A stop across the end of a container carrier catches a box that slides in a hard stop; it is a hollow shell of 10 mm sheet, and this part is its foot. The shell leaves 235 x 1,090 mm inside, and four M20 bolts come from below through 25 mm of deck and backing plate, at 45 and 190 mm behind the inside of the shell's front and 477.5 mm to each side of its middle. The box pushes the front with up to 100 kN about 100 mm above the deck, the shell must come off for repair from below, and 120 feet are needed a year.

The foot turns the push into bolt tension. The 100 kN at 100 mm height is 10 kN·m. With the stop tilting about its rear edge, the two front bolts take about 23 kN each.

I cut the foot from 20 mm S355 plate and tap the four holes M20. Nuts inside a closed shell could not be reached, while threads let the bolts go in from below. A depth of 20 mm gives one diameter of engagement, and with 25 mm of deck and backing a standard 45 mm bolt ends level with the top.

The plate fills the shell, 235 x 1,090 mm, so it can be welded to all four walls and keeps them square. Outline and pilot holes come from the laser, and the threads are cut in a jig. It is painted with the stop.

CAD program (FreeCAD, mm):

```python
"""End stop base. x runs backward from the outside of the shell's front, so the plate starts at x = 10; its underside is z = 0."""

import FreeCAD as App
import Part
from FreeCAD import Vector

DECK_HALF = 1500
GUIDE_X = 1245
GUIDE_W = DECK_HALF - GUIDE_X
GUIDE_T = 10
GUIDE_BASE_T = 20
GUIDE_BOLT_PITCH = 145
GUIDE_BOLT_IN = 77.5
END_STOP_L = 1110


def corners_of(width, length, x=0, y=0):
    return [(x + a * width / 2, y + b * length / 2) for a in (-1, 1) for b in (-1, 1)]


def guide_bolts(length):
    return corners_of(GUIDE_BOLT_PITCH, length - 2 * GUIDE_BOLT_IN, GUIDE_W / 2)


length = END_STOP_L

base = Part.makeBox(GUIDE_W - 2 * GUIDE_T, length - 2 * GUIDE_T, GUIDE_BASE_T, Vector(GUIDE_T, GUIDE_T - length / 2, 0))
bolts = [Part.makeCylinder(20 / 2, GUIDE_BASE_T, Vector(x, y, 0)) for x, y in guide_bolts(length)]

result = base.cut(bolts)
Part.show(result)
```
